- Needed: the floor of a furnace drum. It carries the insulation, the heating chamber and the crucible, and ties the drum to the deck below.
- Datum: the drum's axis at the floor's underside, x to the right, y to the rear.
- Drum: rolled steel, 184 mm outside, with a 1 mm wall. The joint must be permanent and conduct earth current.
- Underneath: four spacers, 14 mm across, at x = ±55, y = ±55. An M4 screw comes up through each, and an M4 earth screw at x = 0, y = 72. In service, the board above covers their ends.
- On top: a flat fibre board, with pockets 10 mm wide and 4 mm deep over those five screws.
- Passing through: a 6 mm thermocouple on the axis, and two 8 mm ceramic sleeves at x = 49, y = ±10.
- Loads: under 100 N of weight, and a 60 N horizontal pull 318 mm up.
- It runs hot and dry. Yearly need: 3,000.

Board and spacers bear on flat faces, so the floor is a plain disc, laser cut from 2 mm steel DC01. The same cut makes all eight holes.

- The disc is 181.6 mm across in a drum of 182 mm bore. The 0.2 mm gap all round lets it drop in and is small enough to weld, and the weld also carries the earth current.
- Five 5.4 mm holes take M4 self-clinching nuts, since in service no spanner reaches the upper side. The nuts go in from above, so a tightened screw pulls them into the sheet. They fit the board's pockets.
- The outer four holes end 10.3 mm from the disc's edge, which keeps the nuts away from the weld.
- The side pull, taken diagonally, loads one nut with up to 60 × 318 / 156 = 122 N. Nuts and weld are to be tested.
- A 9 mm hole clears the thermocouple by 1.5 mm, and 10 mm holes clear the sleeves by 1 mm.

Silicone stove paint follows the welding, with threads and earth point left bare.

The model, in OpenSCAD:

```openscad
// Drum floor.

$fn = 96;

CLINCH_4 = 5.4;  // holes for self-clinching nuts
SPACERS = [for (x = [-55, 55], y = [-55, 55]) [x, y]];
PROBE_HOLE = 9;
EARTH_AT = [0, 72];
LEAD_HOLE = 10;
DRUM_D = 184;
DRUM_T = 1;
FLOOR_D = DRUM_D - 2 * DRUM_T - 0.4;
FLOOR_T = 2;
FLOOR_NUTS = [each SPACERS, EARTH_AT];
LEADS = [[49, -10], [49, 10]];
eps = 0.1;

module holes(spots, d) {
    for (p = spots)
        translate([p[0], p[1], -eps])
            cylinder(d = d, h = FLOOR_T + 2 * eps);
}

difference() {
    cylinder(d = FLOOR_D, h = FLOOR_T, $fn = 360);
    holes([[0, 0]], PROBE_HOLE);
    holes(LEADS, LEAD_HOLE);
    holes(FLOOR_NUTS, CLINCH_4);
}
```
